A delivery robot's lidar must stand rigidly 100 mm above a steel plate on the frame, with a camera looking forward below it. Measured from the centre of the plate's top, the plate has four 4.5 mm holes at ±28 mm across and ±16 mm fore and aft; the lidar, 103 mm in diameter and 0.83 kg, has a central 1/4-20 thread and two 4 mm dowel holes at ±44.45 mm across; and the camera's back, with M3 threads at ±10 mm across, lies 25 mm ahead at a height of 44 mm. A plastic roof with a 115 mm hole is lowered over the finished head and its cover keeps the rain off, and 100 masts are needed a year.

Lidar and camera need two parallel faces 100 mm apart and an upright one 25 mm ahead of the middle. A slice of 100 x 50 x 4 mm rectangular aluminium tube has all three as bought, so there is nothing to weld or mill. It is sawn 98 mm long, which leaves 2.5 mm of metal outside the dowel holes. Its corners lie 55 mm from the middle, so the roof's hole passes over them.

Those holes are reamed to 3.98 mm, so the dowels press in and the lidar returns to the same heading on the mast after a change. Its screw goes up through a 6.8 mm hole in the top wall, and a 14 mm hole in the bottom wall lets head and key in. On the robot the plate covers that hole, but the tube's ends are open: with the roof off, a bit ratchet goes in through one, 42 mm wide, to the screw 49 mm inside, and a 12 mm handle has some 30 degrees to swing. So the mast stays on for a change of lidar. If the mast itself is taken off, its M4 screws have 0.5 mm of play in the plate's holes, 32 mm from the middle, so it can go back up to 0.9 degrees askew, and the lidar's heading on the robot must then be calibrated again.

The camera's screws pass 3.4 mm holes in the front wall. Two 9 mm holes opposite let the driver through.

Four M4 threads in the bottom wall take the screws from under the plate, so the sensor head is built on the bench and fitted whole.

CAD program (CadQuery, mm):

```python
"""Lidar mast."""

import cadquery as cq

LIDAR_Z = 831
WINDOW_Z = 775

MAST, MAST_WALL = (98, 50, 100), 4
MAST_Z = LIDAR_Z - MAST[2]
MAST_BOLTS = [(x, y) for x in (-28, 28) for y in (-16, 16)]
CAMERA_SCREWS, LIDAR_DOWELS = [(x, WINDOW_Z - MAST_Z) for x in (-10, 10)], (-44.45, 44.45)  # the dowels are 3.5 inch apart, as the VLP-16's base has them
DOWEL_GRIP = 0.02  # the lidar's dowels are pressed into holes that are reamed so much under size

mast = (
    cq.Workplane("YZ", origin=(-MAST[0] / 2, 0, MAST[2] / 2))
    .rect(MAST[1], MAST[2])
    .rect(MAST[1] - 2 * MAST_WALL, MAST[2] - 2 * MAST_WALL)
    .extrude(MAST[0])
)
mast = (
    mast.faces("<Z").workplane(origin=(0, 0, 0))
    .pushPoints(MAST_BOLTS).hole(4, MAST_WALL)
    .faces("<Z").workplane(origin=(0, 0, 0))
    .pushPoints([(0, 0)]).hole(14, MAST_WALL)
)
mast = (
    mast.faces(">Z").workplane(origin=(0, 0, 0))
    .pushPoints([(0, 0)]).hole(6.8, MAST_WALL)
    .faces(">Z").workplane(origin=(0, 0, 0))
    .pushPoints([(x, 0) for x in LIDAR_DOWELS]).hole(4 - DOWEL_GRIP, MAST_WALL)
)
mast = (
    mast.faces("<Y").workplane(origin=(0, 0, 0))
    .pushPoints(CAMERA_SCREWS).hole(3.4, MAST_WALL)
    .faces(">Y").workplane(origin=(0, 0, 0))
    .pushPoints(CAMERA_SCREWS).hole(9, MAST_WALL)  # for the driver
)

result = mast
```
